Front half of a tilting camera housing in a toy drone's nose. Datum: centre of the tilt axis; x left, lens toward −y.

- Rear half: joins at y = 0. Its two 1.4 mm screws arrive at x ±5.95 and reach y −3.8.
- Camera: 8.5 mm square, from y −1 to −4.2, with a 6.8 mm lens barrel to y −7.9. Foam pushes it forward. The horizon must stay within half a degree.
- Bezel: 9.6 mm across, its back at y −8.2.
- Cheeks of the nose: x ±9.5, with bearings of 3.2 mm that end at x ±10.75.
- A 3 × 1.2 mm O-ring round the left pivot must be squeezed to 0.8 mm against the cheek.
- Fixed stop on the right: a 30° wedge straight below the axis, from 3 to 5.7 mm radius. Travel is 90° each way from level.
- One per drone, 100,000 a year.

The O-ring sets the width: cheeks at 9.5 mm less 0.8 mm put the pod's sides at ±8.7 mm. On the right a 4.8 mm collar runs against the cheek and takes the ring's thrust.

It is an ABS injection moulding with 1.1 mm walls, drawn along the lens. The trunnions are 3.1 mm across, which stretches the O-ring by 3%, and split at the joint, so each half carries half of them and the mould needs no slides. A lug beside the right trunnion leaves 90° of travel each way before it meets the wedge.

Four ribs seat the camera near its corners. They leave 8.48 mm between them and grip it without play. Their outer edges lie 3.65 mm from the centre, so with 0.03 mm of play it could turn by 0.03/3.65, about 0.5°. A lead-in guides it between them.

That leaves the horizon to the trunnions. They have 0.1 mm of play in their bearings and their ends are 20.9 mm apart, so the pod can lean by 0.1/20.9, about 0.27°. This is within the half degree, with 0.23° in hand for a camera that comes a little small. Trunnions of 3 mm would lean by 0.2/20.9, or 0.55°, and with play at the ribs as well the horizon could be 1.0° out, twice what is allowed. The rear half carries the other half of each trunnion, and its designer is asked to make them 3.1 mm too.

The lens barrel flares out of the block and ends 10 mm ahead of the axis, in a pocket 9.78 mm wide and 1.8 mm deep for the bezel. If the block's hollow stopped at its front wall, at y −6.1, a solid ring 2.1 mm deep and over 2.5 mm wide would stay behind the pocket, about twice the wall, and would show sink marks. So the hollow goes on into the barrel between the ribs and bosses, as a cone that follows the flare and narrows to 10.2 mm across at y −7.1. This leaves 1.1 mm under the bezel and about as much in the flare. Two bosses beside the camera have 1.15 mm holes, in which the screws form their own thread. The holes go on to y −6, past the screws' ends, to keep the bosses from being solid in front. About 2 mm stays at the bosses' feet, where they meet the barrel, and a faint sink mark may show there.

The model, in CadQuery:

```python
"""Pod front."""

import math
import cadquery as cq

WALL = 1.1
DRAFT = 1.0
LEAN = math.tan(math.radians(DRAFT))
NOSE_HALF = 9.5
POD_SWING = 90
POD_HALF, POD_HIGH, POD_FRONT = 8.7, 8.2, 7.2
POD_FRONT_R, POD_EDGE_R = 5.8, 2
BARREL_D, BARREL_ROOT_D, BARREL_END = 11.8, 14.4, 10
BEZEL_D = 9.6
BEZEL_T = 1.8
TRUNNION_D = 3.1
TRUNNION_END = 10.45
COLLAR_D = 4.8
STOP_R = 5.6
STOP_HALF = 15
POD_SCREW_X = 5.95
CAMERA_W, CAMERA_BACK, CAMERA_FRONT, CAMERA_LENS_D = 8.5, -1, -4.2, 6.8
CRADLE_X, CRADLE_Z, CRADLE_GRIP = 3, 3.1, 0.01  # a rib at each of the camera's corners grips it, so that it can't turn in the pod
PILOT_D = 1.15
PILOT_DRAFT = 0.7
BOSS_D = 3.2


def sector(plane, r0, r1, middle, half):
    """A piece of a ring about the origin of a workplane, half degrees to each side of middle."""
    def at(r, angle):
        return r * math.cos(math.radians(angle)), r * math.sin(math.radians(angle))

    start, end = middle - half, middle + half
    return (
        plane.moveTo(*at(r0, start))
        .lineTo(*at(r1, start))
        .threePointArc(at(r1, middle), at(r1, end))
        .lineTo(*at(r0, end))
        .threePointArc(at(r0, middle), at(r0, start))
        .close()
    )


def pod_half(wall=0.0):
    """The front half of the pod's block; with a wall, its hollow."""
    deep, high, half = POD_FRONT - wall, POD_HIGH - wall, POD_HALF - wall
    plan = (
        cq.Workplane("XY", origin=(0, 0, -10))
        .polyline([(half + 2 * LEAN, 2), (half - 10 * LEAN, -10), (10 * LEAN - half, -10), (-half - 2 * LEAN, 2)])
        .close()
        .extrude(20)
    )
    return (
        cq.Workplane("YZ", origin=(-POD_HALF - 1, 0, 0))
        .polyline([(wall, -high), (-deep, deep * LEAN - high), (-deep, high - deep * LEAN), (wall, high)])
        .close()
        .extrude(2 * (POD_HALF + 1))
        .edges("|X and <Y")
        .fillet(POD_FRONT_R - wall)
        .intersect(plan)
        .edges()
        .filter(lambda e: abs(e.Center().x) > half - 0.5 and e.Center().y < wall - 0.2)
        .fillet(POD_EDGE_R - wall)
    )


def along_y(x, z, y0, y1, d, taper=DRAFT):
    """A boss or cored hole in the pod, of diameter d at y0, that narrows toward y1."""
    length = abs(y1 - y0)
    foot, way = cq.Vector(x, y0, z), cq.Vector(0, math.copysign(1, y1 - y0), 0)
    if not taper:
        return cq.Solid.makeCylinder(d / 2, length, foot, way)
    return cq.Solid.makeCone(d / 2, d / 2 - length * math.tan(math.radians(taper)), length, foot, way)


def pod_pivot():
    """This half's share of the trunnions, and of the collar and the stop lug on the right one"""
    side, gap = cq.Workplane("YZ", origin=(0.5 - POD_HALF, 0, 0)), NOSE_HALF - POD_HALF + 0.5
    collar = side.circle(COLLAR_D / 2).extrude(-gap)
    lug = sector(side, 2, STOP_R, 90, 180 - POD_SWING - STOP_HALF).extrude(0.15 - gap)
    journal = side.circle(TRUNNION_D / 2).extrude(POD_HALF - 0.5 - TRUNNION_END)
    return (
        collar.union(lug)
        .union(journal)
        .union(journal.mirror("YZ"))
        .cut(cq.Workplane("XY").box(30, 10, 20, centered=(True, False, True)))
    )


def front_room(wall):
    """The room inside the front half's skin. It goes on into the barrel's flare, and ends a wall behind the bezel's pocket."""
    return pod_half(wall).union(along_y(0, 0, -4, BEZEL_T - BARREL_END + wall, BARREL_ROOT_D - 2 * wall, 18))


def make_pod_front():
    half, rib_end = CAMERA_W / 2 - CRADLE_GRIP, CAMERA_BACK - 0.6

    # the lens barrel, flaring into the block
    barrel = (
        cq.Workplane("XY")
        .moveTo(BARREL_ROOT_D / 2, -4)
        .threePointArc((BARREL_D / 2 + 0.4, -7), (BARREL_D / 2, 0.4 - BARREL_END))
        .lineTo(BARREL_D / 2 - 0.4, -BARREL_END)
        .lineTo(0, -BARREL_END)
        .lineTo(0, -4)
        .close()
        .revolve(360, (0, 0, 0), (0, 1, 0))
    )
    part = pod_half().union(barrel).cut(front_room(WALL)).union(pod_pivot())

    # four ribs that seat the camera and keep it square, with a lead-in, and the screw bosses beside it
    features = (
        cq.Workplane("ZX", origin=(0, -POD_FRONT, 0))
        .rarray(CRADLE_Z + POD_HIGH, 2 * CRADLE_X, 2, 2)
        .rect(POD_HIGH - CRADLE_Z, 1.3)
        .extrude(rib_end + POD_FRONT, taper=0.5)
    )
    for x in (POD_SCREW_X, -POD_SCREW_X):
        features = features.union(along_y(x, 0, -POD_FRONT, 0, BOSS_D + 0.1, 0.5))
    part = part.union(features.intersect(front_room(WALL / 2)))

    side = [(CAMERA_FRONT, half), (rib_end - 0.6, half), (rib_end, half + 0.35)]
    camera = (
        cq.Workplane("YZ", origin=(-4, 0, 0))
        .polyline([(y, -z) for y, z in side] + side[::-1])
        .close()
        .extrude(8)
    )
    part = part.cut(camera)
    for x in (POD_SCREW_X, -POD_SCREW_X):
        part = part.cut(along_y(x, 0, 0, -6, PILOT_D, PILOT_DRAFT))
    return (
        part.cut(along_y(0, 0, 0, -BARREL_END, CAMERA_LENS_D + 0.5))
        .cut(along_y(0, 0, -BARREL_END, BEZEL_T - BARREL_END, BEZEL_D + 0.18, 0))
    )


result = make_pod_front()
```
